We need 120 a year of the lower shell for the floats of a survey catamaran. Each float carries up to 15 kg at no more than 160 mm of draught. With y aft and z up from the keel line, the shell meets the deck at z 132, a bow cap at y -548 that is 58 mm wide with its underside at z 88, and a separate stern piece at y 454. The float may be 150 mm wide. A battery tub, 81 x 191 mm at its top and centred at y 322, hangs down to z 47.5, and a switch 34 mm wide hangs under it to z 21.5. A 92 mm propeller turns about 160 mm behind the stern joint, its axis at z 55, and needs water from both sides. Frames and foam are glued to the inside; the outside meets slipways and salt water.

This is a shell about 1,000 mm long and 132 mm deep, at a volume that pays for one simple tool but not for an injection mould. ABS is formed from 6 mm sheet and ends near 3 mm thick after the deep draw. I draw it over a raised tool, so that the inside is the exact face: that is where frames and foam are glued.

The section only narrows downward, and the sides lean in at the seam, so it comes off the tool without undercuts. The edge is trimmed flat, 0.18 mm under the joint for glue.

The float is 140 mm wide amidships. The keel rises to z 88 at the bow and runs level from about y 231, which puts the deepest part under the battery, where the weight is. Toward the stern joint the upper part keeps 126 mm of width, while the underbody narrows to 68 mm, so that water can close in on the propeller. Paint covers the outside.

The model, in build123d:

```python
"""Hull bottom."""

import functools
import math
from build123d import *

WALL, THINNING = 3, 0.18  # formed shells; they are drawn a little thinner where they lie level
BOND = 0.15  # glue line
DRAFT = 0.045  # lean of a formed shell at its seam
SEAM = 0.18  # glue line between two shells
HULL_SEAM_Z = 132
BOW_Y = -548
RUN_Y = 454
STERN_Y = 565
HULL_FULL = (2.2, 2.9)
HULL_ROWS = [(BOW_Y, 29, 180, 88, 29, 24, 2.9), (-437, 46, 180, 70, 46, 34, 2.9), (-326, 60, 179, 53, 60, 43, 2.9), (-214, 67, 178, 37, 67, 52, 2.9),
             (-103, 70, 175, 21, 70, 60, 3), (8, 70, 172, 8, 70, 66, 3.3), (120, 70, 170, 1, 70, 70, 3.8), (231, 69, 168, 0, 69, 72, 4),
             (342, 67, 166, 0, 64, 72, 4), (RUN_Y, 63, 164, 0, 37, 60, 4), (STERN_Y, 57, 162, 0, 6, 31, 4)]
HULL_FLARE = [(1, 0), (0.995, 0.1), (0.97, 0.21), (0.9, 0.32), (0.78, 0.41), (0.62, 0.48), (0.45, 0.53), (0.29, 0.58), (0.16, 0.64), (0.07, 0.73), (0.02, 0.85), (0, 1), (0, 1.3)]
SUMP_HALF = 18
UP = (0, 0, 1)


def between(rows, steps=2):
    """More rows, on smooth curves through the given ones."""
    rows = [[2 * a - b for a, b in zip(rows[0], rows[1])], *rows, [2 * a - b for a, b in zip(rows[-1], rows[-2])]]
    return [[b + t * (c - a + t * (2 * a - 5 * b + 4 * c - d + t * (3 * (b - c) + d - a))) / 2 for a, b, c, d in zip(*rows[k:k + 4])]
            for k in range(len(rows) - 3) for t in (i / steps for i in range(steps))] + [list(rows[-2])]


def spaced(low, high, steps):
    return [low + k * (high - low) / steps for k in range(steps + 1)]


def oval(start, end, above, below, full, lean=0.0, count=20):
    """Points (along, across) round a section, from its end over the top; both halves lean in by the draft."""
    points = []
    for k in range(2 * count):
        c, s = math.cos(k * math.pi / count), math.sin(k * math.pi / count)
        high, power = (above, full[0]) if k < count else (below, full[1])
        r = (abs(c) ** power + abs(s) ** power) ** (-1 / power)
        points.append(((start + end) / 2 + ((end - start) / 2 - lean * high * r * abs(s)) * r * c, high * r * s))
    return points


def inset(rings, depth, thinning=0.0):
    """The sections of the surface that lies depth inside a skin, each in its own plane; less where it lies level."""
    moved, n = [], len(rings[0])
    rings = [[p * 3 - q * 3 + r for p, q, r in zip(*rings[:3])], *rings, [p * 3 - q * 3 + r for p, q, r in zip(*rings[:-4:-1])]]
    for before, ring, after in zip(rings, rings[1:], rings[2:]):
        middle = (ring[0] + ring[n // 2]) / 2
        plane = (ring[0] - middle).cross(ring[n // 4] - middle)
        moved.append([])
        for j, point in enumerate(ring):
            along = after[j] - before[j]
            normal = (Vector(UP) if j % (n // 2) == 0 else ring[(j + 1) % n] - ring[j - 1]).cross(along).normalized()
            step = normal * math.copysign(depth - thinning * normal.Z ** 16, depth * (normal - plane * normal.dot(plane) / plane.dot(plane)).dot(point - middle))
            moved[-1].append(point - step + along * (step.dot(plane) / along.dot(plane)))
    return moved


def arch(ring, side, fair=False):
    """The upper (1) or lower (-1) half of a section; a fair one meets the other with only a mould line."""
    n = len(ring) // 2
    ring = ring if side > 0 else ring[n:] + ring[:n]
    ways = [(ring[1] - ring[0]) * 0.52 + (ring[0] - ring[-1]) * 0.48, (ring[n] - ring[n - 1]) * 0.52 + (ring[n + 1] - ring[n]) * 0.48] if fair else None
    return Edge.make_spline(ring[:n + 1], ways, parameters=list(range(n + 1)), scale=False)


def half_shell(rings, side):
    pairs = [(arch(a, side), arch(b, side)) for a, b in zip(rings, inset(rings, WALL, THINNING))]
    return Solid.make_loft([Wire([a, Edge.make_line(a @ 1, b @ 1), b, Edge.make_line(b @ 0, a @ 0)]) for a, b in pairs])


def hull_half(side):
    end, top = (STERN_Y, 200) if side > 0 else (RUN_Y, HULL_SEAM_Z - SEAM)
    return half_shell(hull_rings(), side) & block((-80, 80), (BOW_Y + BOND, end - BOND), (-5, top))


def hull_ring(y, half, top, bottom, under, flare, full):
    """Below the seam a flare leads from the float's width in to the underbody's."""
    deep = HULL_SEAM_Z - bottom

    def fullness(depth):
        return (1 - (depth / deep) ** full) ** (1 / full)

    flank = [((under - DRAFT * flare * down) * fullness(flare * down) + (half - under) * out, flare * down) for out, down in HULL_FLARE]
    for angle in spaced(math.atan2(flank[-1][1] / deep, fullness(flank[-1][1])), math.pi / 2, 8)[1:]:
        c, s = abs(math.cos(angle)), math.sin(angle)
        r = (c ** full + s ** full) ** (-1 / full)
        flank.append(((under - DRAFT * deep * r * s) * r * c, deep * r * s))
    count = 2 * len(flank) - 2
    deck = oval(-half, half, top - HULL_SEAM_Z, deep, HULL_FULL, DRAFT, count)[:count]
    return [Vector(u, y, HULL_SEAM_Z + v) for u, v in deck + [(-x, -d) for x, d in flank] + [(x, -d) for x, d in flank[-2:0:-1]]]


@functools.cache
def hull_rings(least=SUMP_HALF):
    """least: the underbody's least half width; the inside stays wide enough for its walls."""
    return [hull_ring(y, half, top, bottom, max(under, least), flare, full) for y, half, top, bottom, under, flare, full in between(HULL_ROWS)]


def block(xs, ys, zs):
    return Solid.make_box(xs[1] - xs[0], ys[1] - ys[0], zs[1] - zs[0], Plane((xs[0], ys[0], zs[0])))


with BuildPart() as bottom:
    add(hull_half(-1))

result = bottom.part
```
